A gearmotor has to hang behind a robot's wrist, inside the forearm tube of 42 mm bore. Your part connects them. Datum: the wrist's rear face, measured backward.

The wrist offers a 26 mm spigot 1.5 mm long and three M3 threads on 34 mm. The gearmotor's face belongs at 13 mm. It is 26 mm across, with a 14 mm pilot 2 mm high and four M2.5 threads on 20 mm. Its socket stands out to a 19.5 mm radius, at 60 degrees.

Between them turns a coupling shaft, 17.6 mm across, which ends at 7 mm. Its M3 set screw, 3.5 mm back and at 0 degrees, must be reached from the side once all is bolted up. The peak torque is 4.5 N m. One a year.

This is a short cup, turned from 6061, 13 mm long and 41 mm across, so that it slides into the tube with 0.5 mm all round. One end has a 26 mm bore that fits the wrist's spigot and gives the coupling shaft room to turn. The other has a 3 mm floor with a 14 mm hole for the gearmotor's pilot.

The gearmotor goes on first, with four M2.5 screws from inside the cup. Then three M3 screws run the full length of the wall into the wrist. They lie outside the 26 mm motor body, and I turn their circle to start at 100 degrees, 40 away from the socket, so a driver gets past it. At 4.5 N m each carries 4.5 / (3 x 0.017) = 88 N, which friction under the heads takes.

A 3.4 mm hole in the side, 3.5 mm from the wrist, lets a key reach the set screw.

The part in CadQuery (millimetres):

```python
"""Pitch adapter. z points toward the wrist, whose rear face lies at z = -38; the gearmotor's face, 13 mm behind it, is at z = -51."""

import cadquery as cq

TUBE_BORE = 42
PITCH_SOCKET_SIDE = 60
WRIST_DOWN = 30
WRIST_LAP = 8
PITCH_MOTOR_Z = -51
PITCH_MOTOR_PCD = 20
MOTOR_SET_Z = -41.5
ADAPTER_BORE, ADAPTER_FLOOR, ADAPTER_PCD = 26, 3, 34
THREAD = {2: (0.4, 2.4, 4.2), 2.5: (0.45, 2.9, 5), 3: (0.5, 3.4, 6), 4: (0.7, 4.5, 8), 5: (0.8, 5.5, 9.5), 6: (1, 6.6, 11), 8: (1.25, 9, 15)}

top, floor, d = -WRIST_DOWN - WRIST_LAP, PITCH_MOTOR_Z + ADAPTER_FLOOR, TUBE_BORE - 1

part = (
    cq.Workplane("XY", origin=(0, 0, PITCH_MOTOR_Z))
    .circle(d / 2)
    .extrude(top - PITCH_MOTOR_Z)
    .edges("%CIRCLE")
    .chamfer(0.5)
    .faces(">Z")
    .workplane()
    .cboreHole(14, ADAPTER_BORE, top - floor)
)
part = part.faces(">Z").edges(cq.selectors.RadiusNthSelector(0)).chamfer(0.3)
part = part.faces("<Z").edges(cq.selectors.RadiusNthSelector(0)).chamfer(0.3)

part = (
    part.faces(">Z")
    .workplane(origin=(0, 0, top))
    # turned so that a driver passes the gearmotor's socket
    .polarArray(ADAPTER_PCD / 2, PITCH_SOCKET_SIDE + 40, 360, 3)
    .hole(THREAD[3][1])
    .faces(">Z")
    .workplane(origin=(0, 0, top))
    .polarArray(PITCH_MOTOR_PCD / 2, 45, 360, 4)
    .hole(THREAD[2.5][1])
)

# to the coupling shaft's set screw
set_screw_hole = cq.Workplane("YZ", origin=(0, 0, MOTOR_SET_Z)).circle(3.4 / 2).extrude(d)

result = part.cut(set_screw_hole)
```
